The tail of a small robot car rides on a free ball, and this part houses that ball. Heights are from the ball's centre, 4 mm above the floor.

- Ball: nylon, 8 mm, free to turn every way. It must stay in when the car is lifted.
- Pad: a loose disc, 4 mm across and 0.5 mm thick, on top of the ball.
- Stem: brass, hanging from the deck. Its end bears on the pad at +4.5. It has a 4.2 mm head up to +5.2, a 3 mm neck up to +6, and a hexagon 4.7 mm across flats above that.
- The stem takes the weight, at most about 2 N. This part takes the side drag, and must neither turn on the stem nor pull off.
- At least 1.5 mm clear of the floor, below +10, within 10 mm of the axis.
- Dusty indoor floors; 20,000 a year.

Acetal slides well against nylon and needs no grease, which would gather dust. I mould the cup round the stem. The plastic closes in behind the 4.2 mm head, so the cup can't pull off, and 0.5 mm of the hexagon is buried in it, so it can't turn.

The socket is 8.3 mm across, 0.15 mm clear of the ball all round, with a 4.2 mm recess above for the pad. Below the ball's centre the wall runs straight, so the mould's core draws out.

A closed lip would trap that core. So the 0.85 mm lip is moulded straight and swaged in hot to 7.2 mm, once pad and ball are in. It then holds the ball by 0.4 mm a side. A ring of free space round the lip lets the swaging tool in. The underside stands 2 mm above the floor, and the foot carries a flange 15.2 mm across.

The model, in build123d:

```python
"""Caster cup."""

from build123d import *

wheel_d = 60
axle_z = wheel_d / 2
sheet, deck_gap = 1.5, 24
lower_deck_z = axle_z - deck_gap / 2 - sheet
m3 = 3
lead_in = 0.3
skin = 0.05  # how far a short round wall leans
hex_af = 4.7
stem_hex_l, stem_thread_l = 6, 6
relief_d, relief_w = 2.3, 1.4  # thread relief
ball_d, ball_play, lip_d = 8, 0.3, 7.2  # the lip is hot-swaged over the ball
lip_t, swage_room_d = 0.85, 12.2
pad_t = 0.5
stem_neck_d, stem_neck_l = 3, 0.8
stem_head_d, stem_head_l = 4.2, 0.7
cup_top = lower_deck_z - stem_hex_l
cup_bottom, cup_d, cup_foot_d = 2, 13, 13.4
flange_d, flange_t, cup_edge_r = 15.2, 1.3, 0.4
UP = (Align.CENTER, Align.CENTER, Align.MIN)


def hexagon(across):
    """A hexagon with flats that face y."""
    with BuildSketch() as outline:
        RegularPolygon(across / 2, 6, major_radius=False)
    return outline.sketch


def turned(*corners):
    """Half a section through the z axis, from corners (r, z)."""
    with BuildSketch(Plane.XZ) as section:
        with BuildLine():
            Polyline(*corners, close=True)
        make_face()
    return section.sketch


stem_foot = ball_d + pad_t - lower_deck_z  # the pad bears on this end of the stem
stem_hex_end = stem_foot + stem_head_l + stem_neck_l


def make_caster_stem():
    """The shoulder at z = 0 bears under the lower deck; the cup is moulded round neck and head."""
    with BuildPart() as stem:
        extrude(hexagon(hex_af), amount=stem_hex_end, dir=(0, 0, 1))
        revolve(turned((0, 0), (relief_d / 2, 0), (relief_d / 2, relief_w), (m3 / 2, relief_w), (m3 / 2, stem_thread_l - lead_in),
                       (m3 / 2 - lead_in, stem_thread_l), (0, stem_thread_l)), Axis.Z)
        neck = stem_foot + stem_head_l
        revolve(turned((0, stem_foot), (stem_head_d / 2, stem_foot), (stem_head_d / 2, neck), (stem_neck_d / 2, neck),
                       (stem_neck_d / 2, stem_hex_end), (0, stem_hex_end)), Axis.Z)
    return stem.part


mouth_d = lip_d

top, bottom, socket_r = cup_top - ball_d / 2, cup_bottom - ball_d / 2, (ball_d + ball_play) / 2
root, mouth_r = bottom + flange_t, mouth_d / 2
lip_end = root - flange_t * (socket_r + lip_d / 2 + lip_t) / (socket_r + mouth_r + lip_t)  # the lip keeps its volume
with BuildPart() as cup:
    revolve(turned((0, bottom), (flange_d / 2, bottom), (flange_d / 2 - skin, bottom + flange_t), (cup_foot_d / 2, bottom + flange_t),
                   (cup_d / 2, top), (0, top)), Axis.Z)
    fillet(cup.edges().filter_by(GeomType.CIRCLE).filter_by(lambda e: e.center().Z > bottom + lead_in), cup_edge_r)
    revolve(turned((0, bottom), (swage_room_d / 2 + lead_in, bottom), (swage_room_d / 2 - lead_in, root), (socket_r, root), (socket_r, 0), (0, 0)), Axis.Z, mode=Mode.SUBTRACT)
    revolve(turned((socket_r, root), (mouth_r, lip_end), (mouth_r + lip_t, lip_end), (socket_r + lip_t, root)), Axis.Z)
    with BuildSketch(Plane.XZ):
        Circle(socket_r)
        Rectangle(socket_r, socket_r, align=Align.MIN, mode=Mode.INTERSECT)
    revolve(axis=Axis.Z, mode=Mode.SUBTRACT)
    Cylinder(stem_head_d / 2, ball_d / 2 + pad_t, align=UP, mode=Mode.SUBTRACT)
    with Locations((0, 0, lower_deck_z - ball_d / 2)):
        add(make_caster_stem(), mode=Mode.SUBTRACT)

result = cup.part
```
